- Holds a safety laser scanner under a deck, low at the front or rear of a transport robot.
- Datum: the scanner's back face, its middle plane, and the deck's flat underside.
- Scanner: 0.6 kg, 80 mm wide and 80 mm long. Its underside must hang 76 mm below the deck. The back has four M4 threads, 56 mm apart across and 28 mm in height, centred 52 mm below the deck. Its lead leaves at that centre.
- Deck: two M5 threads, 25 mm behind the scanner's back and 25 mm either side.
- Room: from 8 mm behind the scanner's back only the top 9 mm under the deck is free, 84 mm wide. More than 40 mm below the deck it is free again, for the lead. On the middle plane the end of a 12 mm pin stands out of the tight zone, to 5 mm behind the scanner's back, 18 to 30 mm below the deck.
- Shocks to 5 g; the scan plane must stay level. Dry indoor use.
- 200 a year.

Two faces at right angles call for one bend. The bracket is laser-cut from 3 mm 5052 and folded with a 3 mm inner radius, then tumbled.

It is 80 mm wide, as wide as the scanner, which gives the bend its stiffness. At 5 g the scanner's 30 N acts 65 mm ahead of the foot's screws, or 2 N m. On the 69 x 3 mm left beside their holes that is 19 MPa. At rest it is a fifth of that, so the scan plane hardly tilts.

The upright leg reaches down to the scanner's underside, 76 mm, and has four 4.5 mm holes. A 16 mm hole in their middle passes the lead straight back. The foot runs 38 mm to the rear, with two 5.5 mm holes. With button heads under its 3 mm sheet it takes just under 6 mm of the 9 mm free there. The upright leg ends 3 mm behind the scanner, well ahead of the tight zone and 2 mm clear of the pin.

CAD program (CadQuery, mm):

```python
"""Scanner bracket. Built at +x. It hangs under a deck, with the low scanner on its face.
The origin is on the floor in the robot's middle, and z is up: the scanner's back is at x = 301, the deck's underside at z = 100."""

import cadquery as cq

SIDES = (-1, 1)  # right and left
CLEAR = {3: 3.4, 4: 4.5, 5: 5.5, 6: 6.6, 8: 9}  # clearance holes, ISO 273
WALL_T = 3
BEND_R = 3
CASTOR_H = 100
SCANNER_S = 80
SCANNER_BODY = 48
SCANNER_HOLES = (56, 28)
LOW_SCANNER_X, LOW_SCANNER_Z = 341, 24  # the scanner's middle, and its underside
BRACKET_FOOT = 38
BRACKET_SCREW = (276, 25)
BRACKET_WAY_D = 16

LOW_SCANNER_BACK = LOW_SCANNER_X - SCANNER_S / 2
BRACKET_SCREWS = [(BRACKET_SCREW[0], s * BRACKET_SCREW[1]) for s in SIDES]

t, x, foot = WALL_T, LOW_SCANNER_BACK, LOW_SCANNER_BACK - BRACKET_FOOT
section = [(x, LOW_SCANNER_Z), (x, CASTOR_H), (foot, CASTOR_H), (foot, CASTOR_H - t), (x - t, CASTOR_H - t), (x - t, LOW_SCANNER_Z)]
deck = cq.Workplane("XY", origin=(0, 0, CASTOR_H))
back = cq.Workplane("YZ", origin=(x, 0, LOW_SCANNER_Z + SCANNER_BODY / 2))

bracket = (
    cq.Workplane("XZ")
    .polyline(section)
    .close()
    .extrude(SCANNER_S / 2, both=True)
    .edges(cq.selectors.NearestToPointSelector((x - t, 0, CASTOR_H - t)))
    .fillet(BEND_R)
    .edges("|Y and >X and >Z")
    .fillet(t + BEND_R)
    .copyWorkplane(deck)
    .pushPoints(BRACKET_SCREWS)
    .hole(CLEAR[5], t)
    .copyWorkplane(back)
    .rarray(*SCANNER_HOLES, 2, 2)
    .hole(CLEAR[4], t)
    .copyWorkplane(back)
    .pushPoints([(0, 0)])
    .hole(BRACKET_WAY_D, t)
)

result = bracket
```
